At the outer end of each folding leg of a camera stand, one piece must hold both a levelling foot and a castor under the leg. The stand has two legs, so we need 200 a year.

Take the foot's axis as origin, with x pointing back along the leg. The leg is a 30 × 30 mm profile that lies on top, starts at x = 32 and has a T-slot for M6 nuts along its underside. The foot runs in a tall nut, 27 mm across flats, which stands on top at the origin and has a 20 mm spigot, 4 mm long, below. The castor hangs at x = 109. It is 82 mm high and the leg's underside is 88 mm above the floor, which leaves 6 mm between them. Its top is 70 × 52 mm, long side along x, with M5 holes at 55 × 40 mm, and its wheel trails by 32 mm.

The foot pushes up with 280 N. A door sill pushes the castor up with 350 N.

Both loads push the plate toward the leg, and its screws take only their leverage, so a flat plate is enough: 160 × 60 × 6 mm in S235, laser-cut.

The foot overhangs the leg's end by 32 mm. That is 280 N × 32 mm = 9 N m on a full 60 mm width, about 25 MPa. The castor's trailing wheel acts 17 mm outside the leg's flank, and its 6 N m is spread over the castor's 70 mm length.

Steel also lets the tall nut be welded on. Its spigot drops into a 20.2 mm hole that centres it, and the plate is coated after welding. The nose ends 15 mm beyond the foot's axis.

The castor's four M5 threads are tapped in the plate. Two M6 screws at x = 50 and 128 hold it to the leg. They are countersunk from below, because the castor's top covers the second.

The model, in build123d:

```python
"""Tip plate. The foot's axis is z; the leg lies on top."""

from build123d import *

ARM_R = 3
CLEAR = {2.5: 2.9, 3: 3.4, 4: 4.5, 5: 5.5, 6: 6.6, 8: 8.2, 12: 13.5, 14: 15.5, 16: 17.5}  # clearance holes
SINK = {6: 13.44, 12: 26.88}  # ISO 10642 heads
CASTOR_HOLES = (55, 40)
PLATE_T = 6
TIP_PLATE, TIP_NOSE, TIP_CASTOR_X, TIP_SCREWS = (160, 60), 15, 109, (50, 128)
TALL_NUT_SPIGOT = (20, 4)
Z = Vector(0, 0, 1)


def grid(dx, dy):
    """The four corners of a dx by dy pattern about the origin."""
    return [(sx * dx / 2, sy * dy / 2) for sx in (-1, 1) for sy in (-1, 1)]


def frame(origin, z, y=None):
    """A place with its z axis along z and its y axis along y."""
    return Location(Plane(origin, z_dir=z) if y is None else Plane(origin, x_dir=Vector(y).cross(Vector(z)), z_dir=z))


CASTOR_TAPS = grid(*CASTOR_HOLES)

with BuildPart() as plate:
    with BuildSketch():
        with Locations((-TIP_NOSE, 0)):
            RectangleRounded(*TIP_PLATE, ARM_R, align=(Align.MIN, Align.CENTER))
    extrude(amount=PLATE_T)
    Hole(TALL_NUT_SPIGOT[0] / 2 + 0.1)
    with Locations((TIP_CASTOR_X, 0)), Locations(*CASTOR_TAPS):
        Hole(2.5)
    with Locations(*[frame((x, 0, 0), -Z) for x in TIP_SCREWS]):
        CounterSinkHole(CLEAR[6] / 2, SINK[6] / 2, counter_sink_angle=90)

result = plate.part
```
